Job: lock a hand-adjusted slide on a labeling machine. The slide is pushed along two rods when the carton size changes, then must stay put. 100 a year.

Measured from the axis of one Ø20 rod, ground to 19.95 mm, at the middle of the slide:

- The slide plate's underside is 21 mm above. It has two 6.6 mm holes, 14 mm toward the machine's middle and ±11 mm along the rod.
- The base plate is 26 mm below.
- Ball bearing blocks on the same rod leave 83 mm free each way.
- An air slide on the machine kicks along the rod with up to 40 N, at every carton.
- The rod must run free when released, and tightening must not shift the slide.
- The operator uses a hex key from the outer side.

The 40 N kick is small but comes at every carton, so the grip should be far stronger than needed. A slit block round the rod, closed by one M5 screw, does that. At 3 N m the screw pulls about 3 kN. It sits 34 mm below the web that acts as the hinge, and the rod 18 mm, so friction holds roughly 3000 × 34/18 × 2 × 0.1 = 1.1 kN, less what it takes to bend the web.

The block is 44 × 44 × 40 mm, milled from 6061-T6 and bored 20, which leaves the released rod 0.05 mm of play. It clears the base plate by 3 mm. The 2 mm slit runs from the underside past the bore and leaves a 6 mm web on top.

Both M6 threads for the slide plate are in the inner jaw. The outer jaw is free to move, so tightening closes it without pulling on the slide. The pinch screw's head is sunk in that outer jaw, where the key reaches it.

The part in OpenSCAD (millimetres):

```openscad
// Stage clamp.

$fn = 96;

RIGHT = [0, 90, 0];
FRONT = [90, 0, 0];
UP = [0, 0, 0];
SIDES = [-1, 1];
PITCH = [[3, 0.5], [4, 0.7], [5, 0.8], [6, 1], [8, 1.25], [12, 1.75], [16, 2]];
CORE = [[3, 2.5], [4, 3.3], [5, 4.2], [6, 5], [8, 6.8], [12, 10.2], [16, 14]];
CLEAR = [[3, 3.4], [4, 4.5], [5, 5.5], [6, 6.6], [8, 9]];
SINK_D = [[3, 6.5], [4, 8], [5, 9.5], [6, 11], [8, 15]];  // counterbore
SINK_DEPTH = [[3, 3.5], [4, 4.5], [5, 5.5], [6, 6.5], [8, 8]];
LEAD_IN = 0.5;
SLIT = 2;
ROD_D = 20;

// the stage's clamp
BLOCK_W = 44;
BLOCK_L = 40;
BLOCK_UP = 21;
BLOCK_DOWN = 23;
BLOCK_HOLES = 22;
BLOCK_SCREW_Z = -16;
BLOCK_FIXING = 14;
BLOCK_SLIT_TOP = 15;

eps = 0.01;

// A box between two values on each axis.
module block(x, y, z) {
    translate([x[0], y[0], z[0]])
        cube([x[1] - x[0], y[1] - y[0], z[1] - z[0]]);
}

// A hole into a face; way turns z out of the face.
module drill(point, way, d, depth) {
    translate(point) rotate(way) translate([0, 0, -depth])
        cylinder(h = depth + eps, d = d);
}

module countersink(point, way, d, wide) {
    depth = (wide - d) / 2;
    translate(point) rotate(way) translate([0, 0, -depth - eps])
        cylinder(h = depth + 2 * eps, r1 = d / 2 - eps, r2 = wide / 2 + eps);
}

// A through bore with a lead-in.
module seat(point, way, d, depth) {
    drill(point, way, d, depth + eps);
    countersink(point, way, d, d + 2 * LEAD_IN);
}

module clear(point, way, m, depth, sunk = false) {
    drill(point, way, lookup(m, CLEAR), depth);
    if (sunk)
        drill(point, way, lookup(m, SINK_D), lookup(m, SINK_DEPTH));
}

module tap(point, way, m, depth, blind = false) {
    drill(point, way, m, depth);
    if (blind)
        drill(point, way, lookup(m, CORE), depth + 3 * lookup(m, PITCH));
}

module clamp() {
    difference() {
        block([-BLOCK_W / 2, BLOCK_W / 2], [-BLOCK_L / 2, BLOCK_L / 2], [-BLOCK_DOWN, BLOCK_UP]);
        seat([0, -BLOCK_L / 2, 0], FRONT, ROD_D, BLOCK_L);
        block([-SLIT / 2, SLIT / 2], [-BLOCK_L, BLOCK_L], [-BLOCK_DOWN - eps, BLOCK_SLIT_TOP]);
        clear([BLOCK_W / 2, 0, BLOCK_SCREW_Z], RIGHT, 5, BLOCK_W / 2, sunk = true);
        tap([0, 0, BLOCK_SCREW_Z], RIGHT, 5, 15, blind = true);
        // in one jaw, so that the other is free
        for (s = SIDES)
            tap([-BLOCK_FIXING, s * BLOCK_HOLES / 2, BLOCK_UP], UP, 6, 13, blind = true);
    }
}

clamp();
```
